This is the frame of a two-jaw lathe chuck. Measure z from its front face and angles from the jaws' line.

- **Jaws:** they slide radially, out to radius 103 and 3.7 inward from there. A line on the stem's side, at radius 94 when the jaw is out, is read against two marks on the frame's face, one for each end of this travel. Stem 34.96 wide; side ribs 60 across, z −18.02 to −33.98; foot 29 wide to z −35.5. A web, up to 16 wide across its fillets, slopes from radius 54 at z −69 to radius 77 at the foot.
- **Plunger:** 113.96 diameter, 40 long, 16 travel, stopped forward at z −30.
- **Back plate:** spigot 169.98 x 5; six M12 through-bolts on 133.4 at 60, 90, 120, 240, 270, 300°; four M6 on 150 at 30, 150, 210, 330°.
- **Cover:** 82.9 x 5, sleeve 56; four M5 on 70 at 60, 120, 240, 300°.

Each jaw's ribs press with about 40 kN at either end. It runs in coolant at up to 4,500 rpm. Users bolt stops to the face, and a hoist lifts it. We need 600 a year.

The body has to guide hard sliding parts and still be tough, so it is 42CrMo4, toughened, with guides and bore induction hardened and ground. A pierced forging saves boring out the middle and needs no closed die.

- **Length 91:** 30 in front of the plunger, 40 for it, 16 of travel and 5 of recess.
- **Diameter 210:** covers the jaws at radius 103.
- **Bore 114:** 0.04 play. A relief of 114.4 at its front end lets the grinding wheel run out.
- **Guides:** 35 wide over ways of 63 x 16, cut straight through with a T-slot cutter. The lips over the ribs are 18 thick, or 13 under the cover.
- **Pockets:** 18 wide with round ends, out to radius 80, for the jaws' webs.
- **Bolt seats:** 14 deep, so the M12 heads lie below the face.
- **Extra holes:** four M8 in the face for stops, and an M10 in the rim for an eyebolt with another opposite for balance.

CAD program (CadQuery, mm):

```python
"""Body."""

from math import cos, radians, sin, tan
import cadquery as cq

PITCH = {4: 0.7, 5: 0.8, 6: 1, 8: 1.25, 10: 1.5, 12: 1.75}  # ISO metric coarse
CORE = {4: 3.3, 5: 4.2, 6: 5.1, 8: 6.8, 10: 8.5, 12: 10.3}  # tap drills
EDGE = 0.5
MOUTH = 0.75
BODY_D, BODY_L, RIM_CHAMFER, REAR_CHAMFER = 210, 91, 3, 1.5
FACE_RINGS, FACE_RING_DEEP = (97, 164), 0.4
BOLT_CIRCLE, BOLT_ANGLES = 133.4, (60, 90, 120, 240, 270, 300)  # ISO 702-1 A2-6, M12
BOLT_HOLE, BOLT_SEAT, BOLT_SEAT_DEEP = 13, 20, 14
FIXTURE_M, FIXTURE_CIRCLE, FIXTURE_ANGLES = 8, 180, (60, 120, 240, 300)
FIXTURE_DEEP = 16
LIFT_M, LIFT_Z = 10, -42
LIFT_DEEP, LIFT_ANGLES = 18, (90, 270)  # the lower hole balances the upper one
RECESS_D, RECESS_DEEP = 170, 5  # H6, for the plate of an 8 in power chuck
BORE_D, BORE_Z, THROAT_D = 114, -30, 57
BORE_RELIEF_D, BORE_RELIEF_L = BORE_D + 0.4, 2  # the grinding wheel runs out here
GUIDE_W, WAY_W, WAY_TOP, WAY_BOTTOM, LIP_CHAMFER = 35, 63, -18, -34, 1
FLOOR_W, FLOOR_Z = 30, -37
POCKET_W, POCKET_REACH, POCKET_Z = 18, 80, -66  # room for the jaws' gussets
WEDGE, STROKE = 13, 16  # degrees to the axis, and the plunger's travel
JAW_STROKE = STROKE * tan(radians(WEDGE))
MARK_X, MARK_L, MARK_DEEP = 62, 4, 0.3  # a line on the master jaw is read between two limit marks on the body
JAW_X = 32
COVER_D = 83
COVER_T = 5
COVER_M = 5
COVER_CIRCLE = 70
COVER_THREAD = 7.5
PLATE_M = 6
PLATE_THREAD = 12
PLATE_CIRCLE = 150
PLATE_ANGLES = (30, 150, 210, 330)


def around(circle, angles):
    return [(circle / 2 * cos(radians(a)), circle / 2 * sin(radians(a))) for a in angles]


def mirrored(half):
    return half + [(-u, v) for u, v in reversed(half)]


BOLTS, FIXTURES, COVER_SCREWS = around(BOLT_CIRCLE, BOLT_ANGLES), around(FIXTURE_CIRCLE, FIXTURE_ANGLES), around(COVER_CIRCLE, FIXTURE_ANGLES)
PLATE_SCREWS = around(PLATE_CIRCLE, PLATE_ANGLES)


def tapped(body, plane, points, m, deep):
    """A countersunk blind thread, with the tap drill's hole three pitches deeper."""
    return (
        body.copyWorkplane(cq.Workplane(plane))
        .pushPoints(points)
        .cskHole(m, m + 2 * EDGE, 90, deep)
        .pushPoints(points)
        .hole(CORE[m], deep + 3 * PITCH[m])
    )


r, floor = BODY_D / 2, RECESS_DEEP - BODY_L
body = (
    cq.Workplane("XZ")
    .polyline([
        (COVER_D / 2, 0), (r - RIM_CHAMFER, 0), (r, -RIM_CHAMFER), (r, REAR_CHAMFER - BODY_L), (r - REAR_CHAMFER, -BODY_L),
        (RECESS_D / 2 + EDGE, -BODY_L), (RECESS_D / 2, EDGE - BODY_L), (RECESS_D / 2, floor), (BORE_D / 2 + EDGE, floor), (BORE_D / 2, floor + EDGE),
        (BORE_D / 2, BORE_Z - BORE_RELIEF_L), (BORE_RELIEF_D / 2, BORE_Z - BORE_RELIEF_L), (BORE_RELIEF_D / 2, BORE_Z),
        (THROAT_D / 2, BORE_Z), (THROAT_D / 2, -COVER_T - EDGE), (THROAT_D / 2 + EDGE, -COVER_T), (COVER_D / 2, -COVER_T),
    ])
    .close()
    .revolve(360, (0, 0, 0), (0, 1, 0))
)
face_rings = (
    cq.Workplane("XZ")
    .pushPoints([(d / 2, 0) for d in FACE_RINGS])
    .polygon(4, 2 * FACE_RING_DEEP)
    .revolve(360, (0, 0, 0), (0, 1, 0))
)
body = body.cut(face_rings)

# both jaw guides
guides = (
    cq.Workplane("YZ")
    .polyline(mirrored([
        (FLOOR_W / 2, FLOOR_Z), (FLOOR_W / 2, WAY_BOTTOM), (WAY_W / 2, WAY_BOTTOM), (WAY_W / 2, WAY_TOP), (GUIDE_W / 2 + LIP_CHAMFER, WAY_TOP),
        (GUIDE_W / 2, WAY_TOP + LIP_CHAMFER), (GUIDE_W / 2, -EDGE), (GUIDE_W / 2 + EDGE, 0),
    ]))
    .close()
    .extrude(r, both=True)
)
pocket = (
    cq.Workplane("XY", origin=(0, 0, POCKET_Z))
    .slot2D(2 * POCKET_REACH, POCKET_W)
    .extrude(FLOOR_Z - POCKET_Z)
)
body = body.cut(guides).cut(pocket)

body = (
    body.copyWorkplane(cq.Workplane("XY"))
    .pushPoints(BOLTS)
    .cskHole(BOLT_SEAT, BOLT_SEAT + 2 * MOUTH, 90, BOLT_SEAT_DEEP)
    .pushPoints(BOLTS)
    .hole(BOLT_HOLE)
)
body = tapped(body, cq.Plane.XY(), FIXTURES, FIXTURE_M, FIXTURE_DEEP)
body = tapped(body, cq.Plane.XY((0, 0, -COVER_T)), COVER_SCREWS, COVER_M, COVER_THREAD)
body = tapped(body, cq.Plane((0, 0, floor), (1, 0, 0), (0, 0, -1)), PLATE_SCREWS, PLATE_M, PLATE_THREAD)
for x, y in around(BODY_D, LIFT_ANGLES):
    body = tapped(body, cq.Plane((x, y, LIFT_Z), (0, 0, 1), (x, y, 0)), [(0, 0)], LIFT_M, LIFT_DEEP)

# limit marks: open and closed
marks = (
    cq.Workplane("XZ", origin=(0, -GUIDE_W / 2, 0))
    .pushPoints([(closed - JAW_X - MARK_X, 0) for closed in (0, JAW_STROKE)])
    .polygon(4, 2 * MARK_DEEP)
    .extrude(MARK_L)
)
result = body.cut(marks)
```
